Cables pass through the hollow shoulder hub of a robot's link. A round sheet-metal cover closes the hub, and the joint between them needs a seal.

- Hub: a machined rim, flat from 177 to 205 mm in diameter, with eight M4 threads on a 190 mm circle, the first at 0°.
- Cover: 202 mm across, 2 mm thick, flat, with 4.5 mm holes.
- The gap, once the screws are tight, is 0.8 mm.
- Hub and cover move together, so nothing rubs on the seal.
- Dust and splashes outside (IP54); inside are cables, and perhaps a trace of gear oil.
- The seal must not hang into the hub, where leads are pulled past.
- Needed: 1,000 a year.

Nothing moves against this seal, so a flat ring will do. Nitrile stands the trace of oil. I cut it from 1 mm sheet on a steel-rule die; the 0.8 mm gap then squeezes it by 20 %.

The outside is 202 mm, flush with the cover. The inside is 182 mm, 2.5 mm back from the edge of the rim all round. That leaves a band 10 mm wide.

Half a millimetre, with an opening of 178 mm, is too little. Rubber keeps its volume, so the squeeze spreads a 12 mm band to 15 mm, 1.5 mm to each side, and about 1 mm of it hangs into the hub. The 10 mm band spreads by 1.25 mm a side and stops 1.25 mm short of the rim's edge, which is more than the 0.75 mm that the ring can shift on its screws. An ear round each hole stands 1 mm into the opening and keeps 2.25 mm of rubber on the inner side of the hole. It spreads into the hole as well, so its tip too stops over 1 mm short of the edge.

The screw circle runs 1 mm inside the middle of the band. Its holes are 5.5 mm, generous for M4, because a thin ring this large stretches in the hand and still has to drop over eight screws. Each hole keeps 3.25 mm of rubber outside and 2.25 mm inside, so the seal isn't broken at the screws.

The model, in CadQuery:

```python
"""A2 gasket."""

import cadquery as cq

CLEAR = {3: 3.4, 4: 4.5, 5: 5.5, 6: 6.6, 8: 9, 10: 11}
GASKET = 1
LINK_HUBS = ((210, 236, 22), (144, 164, 18))  # diameter, outer y, flange
HUB_COVERS = tuple((d - 8, d - 28, d - 20, count) for (d, _, _), count in zip(LINK_HUBS, (8, 6)))  # diameter, opening, screw circle, screws


def hub_gasket(d, opening, circle, count, ear=5):
    """A flat frame with an ear round each screw hole."""
    frame = cq.Workplane("XY").circle(d / 2).circle(opening / 2).extrude(GASKET)
    spots = cq.Workplane("XY").polarArray(circle / 2, 0, 360, count)
    ears = spots.circle(ear).extrude(GASKET)
    holes = spots.circle(CLEAR[5] / 2).extrude(GASKET)
    return frame.union(ears).cut(holes)


result = hub_gasket(*HUB_COVERS[0])
```
